- Carries the right half of a battery robot's steel tub on two frame posts.
- Datum: front post's axis; aft positive, in mm.
- Posts: 25 square, at 0 and 235, welded from below.
- Above: a flat steel runner 30 wide under the tub's floor, its bolt line 0.5 outboard of the posts' axes. M8 bolts at -50 and 37; M6 bolts, which hold the battery, at 110 and 422. The frame is welded, so the M6 holes need generous play.
- The tub reaches from -202 to 452.
- Load: 450 N, spread along the length.
- Spanners must reach the bolts from below. Wet and muddy.
- 300 a year.

The beam needs a flat top for the runner, depth for bending and open access to its bolts. An angle gives all three; a box tube would hide the nuts. I use 30 x 30 x 3 mm S235, sawn to 617 mm and drilled in a jig.

The flat leg matches the runner's 30 mm. The upright leg hangs at the outer edge, so each post fits under one leg and against the other and can be welded to both. The rolled angle has a root radius of about 5 mm, on which a square-cut post would stop 1.5 mm off both legs. So I ask the posts' designer to bevel each post's outer top edge 5 mm before welding. The root begins 7 mm from the middle of the M6 holes, and 18 mm washers under the bolts' heads would ride up on it. I ask the battery's designer for plain 12 mm washers there: even with a bolt 1 mm off centre they lie flat and cover the hole.

The worst place is the rear post, with 212 mm of beam beyond it. 450 / 617 x 212² / 2 gives 16.4 N m, about 24 MPa at the upright leg's lower edge.

The M8 holes are 9 mm. The M6 holes are 8 mm, which gives 1 mm of play all round for welding scatter.

The part in CadQuery (millimetres):

```python
"""Right beam. Angle under the floor's runner, its upright leg outward. y runs aft, and the front post's axis lies at y = -125; z = 0 is the top."""

import cadquery as cq

CLEAR = {3: 3.4, 4: 4.5, 5: 5.5, 6: 6.6, 8: 9}  # clearance holes
PACK_HOLE = 8
BEAM_S, BEAM_T, BEAM_FRONT, BEAM_REAR = 30, 3, -295, 322
BEAM_ROOT_R = 5  # the rolled angle's inside corner; the posts must be bevelled to clear it
TUB_BOLT_YS = (-175, -88)
CELL_T = 72
SEPARATOR_T = 1
CELL_GAP = 2
CELL_PITCH, PACK_FRONT = CELL_T + CELL_GAP, -7
CELL_YS = tuple(PACK_FRONT + SEPARATOR_T + CELL_T / 2 + k * CELL_PITCH for k in range(4))
PACK_REAR = CELL_YS[3] + CELL_T / 2 + SEPARATOR_T
END_T = 16
PACK_BOLT_YS = (PACK_FRONT - END_T / 2, PACK_REAR + END_T / 2)
BEAM_HOLES = ((CLEAR[8], TUB_BOLT_YS), (PACK_HOLE, PACK_BOLT_YS))

beam = (
    cq.Workplane("XZ", origin=(0, BEAM_FRONT, 0))
    .polyline([
        (0, 0),
        (-BEAM_S, 0),
        (-BEAM_S, -BEAM_T),
        (-BEAM_T, -BEAM_T),
        (-BEAM_T, -BEAM_S),
        (0, -BEAM_S),
    ])
    .close()
    .extrude(BEAM_FRONT - BEAM_REAR)
    .edges("|Y")
    .edges(cq.selectors.NearestToPointSelector((-BEAM_T, (BEAM_FRONT + BEAM_REAR) / 2, -BEAM_T)))
    .fillet(BEAM_ROOT_R)
)
for d, ys in BEAM_HOLES:
    beam = (
        beam.copyWorkplane(cq.Workplane("XY"))
        .pushPoints([(-BEAM_S / 2, y) for y in ys])
        .hole(d)
    )

result = beam
```
